This part keeps a juicer's crank in its plastic drive hub and is undone by hand for washing. Distances are from the hub's end rim, 15.0 mm inside and 18.6 outside: the hub's 20 × 3 mm right-hand thread runs from 1.5 to 11.5 mm inward, where the barrel's fixed face begins and must not be touched. The crank's blade, 12.4 × 2.5 mm, starts to narrow 1.5 mm inside the rim and is a 6.35 mm round rod 6.1 mm outside it; the rod bends from 9.6 mm on, with 7 mm centre-line radii, and the part has to come on over those bends from the grip's end. Hand tightening can clamp with 500 N; 100,000 a year are needed.

Hand-tight plastic on plastic suits PP, moulded and stripped off its threaded core. The ridge engages 0.55 mm over about 2.3 turns, so 500 N gives 500 / 77 = 6.5 MPa on it.

The inside floor seats on the hub's rim. That gives a solid stop: the open end stays 0.6 mm short of the barrel however hard the nut is turned.

The end hole is 9 mm, wide enough to tilt past the bends but too small for the blade. It opens inward as a cone that follows the corners of the narrowing blade, so the crank can't slide out. The straight part of the hole is only about 0.6 mm long, which helps it round the bends.

Outside it is 27 mm across and 14.4 mm long, with eight flutes for the fingers.

The model, in FreeCAD:

```python
"""Crank nut.

Z runs inward from the nut's outer end, so the hub's end rim lies at Z = 3.5 (NUT_FLOOR).
NUT_X and HUB_END are places along the juicer's axis: the nut's outer end, and where the blade starts to narrow.
"""

import FreeCAD as App
import Part
from FreeCAD import Vector
from math import hypot, radians, tan

THREAD_PITCH = 3
THREAD_BORE = 10.02
THREAD_RIDGE = 9.45
THREAD_LAND, THREAD_FLANK, THREAD_END = 1, 30, 13  # the inside ridges end at that height
NUT_X, NUT_L, NUT_R, NUT_FLUTES = 76, 14.4, 13.5, 8
NUT_HOLE_R, NUT_FLOOR = 4.5, 3.5  # its floor seats on the hub's rim, and its cone keeps the blade in its slot
HUB_END = 71
ROD_D = 6.35
FLAT_W, FLAT_T, FLAT_RUN = 1.96, 0.4, 1.2  # a hammered end's width, thickness and run-out, in rod diameters


def polygon_xz(points):
    """A closed wire through (x, z) points in the XZ plane."""
    return Part.makePolygon([Vector(x, 0, z) for x, z in points + points[:1]])


def thread(root, crest, phase, start, end):
    """A right-hand ridge about Z from radius root to radius crest, between two heights; it crosses +X at the height phase."""
    foot, land = root + (0.2 if root > crest else -0.2), THREAD_LAND / 2
    half = land + abs(crest - foot) * tan(radians(THREAD_FLANK))
    path = Part.Wire(Part.makeHelix(THREAD_PITCH, end - start, root))
    profile = polygon_xz([(foot, -half), (crest - 0.02, -land), (crest + 0.02, land), (foot, half)])
    ridge = path.makePipeShell([profile], True, True)
    turn = App.Rotation(Vector(0, 0, 1), 360 * (start - phase) / THREAD_PITCH)
    ridge.Placement = App.Placement(Vector(0, 0, start), turn)
    return ridge


def finger_flutes(count, r0, z0, r1, z1):
    """Round cutters for the nut's flutes; r is the radius of their bottom."""
    circles = [Part.Wire(Part.makeCircle(3, Vector(r + 3, 0, z))) for r, z in ((r0, z0), (r1, z1))]
    cutter = Part.makeLoft(circles, True)
    return [cutter.rotated(Vector(0, 0, 0), Vector(0, 0, 1), 360 * (k + 0.5) / count) for k in range(count)]


end, corner = NUT_X - HUB_END, hypot(FLAT_W, FLAT_T) * ROD_D / 2
slope = (corner - ROD_D / 2) / (FLAT_RUN * ROD_D)
seat = [(corner - slope * (end - NUT_FLOOR), NUT_FLOOR), (NUT_HOLE_R, end - (corner - NUT_HOLE_R) / slope)]
section = polygon_xz([
    (NUT_HOLE_R, 0),
    (NUT_R - 0.5, 0),
    (NUT_R, NUT_L),
    (THREAD_BORE + 0.4, NUT_L),
    (THREAD_BORE + 0.11, NUT_L - 0.3),
    (THREAD_BORE, NUT_FLOOR),
    *seat,
])
nut = Part.Face(section).revolve(Vector(0, 0, 0), Vector(0, 0, 1), 360)
rim = [e for e in nut.Edges if isinstance(e.Curve, Part.Circle) and abs(e.Curve.Radius - (NUT_R - 0.5)) < 1e-6]
nut = nut.makeFillet(3, rim)
for flute in finger_flutes(NUT_FLUTES, NUT_R - 1.5, -1, NUT_R - 1, NUT_L - 3):
    nut = nut.cut(flute)
nut = nut.fuse(thread(THREAD_BORE, THREAD_RIDGE, end - 0.16, end + 0.3, THREAD_END))  # its flank bears as the nut seats

result = nut
Part.show(result)
```
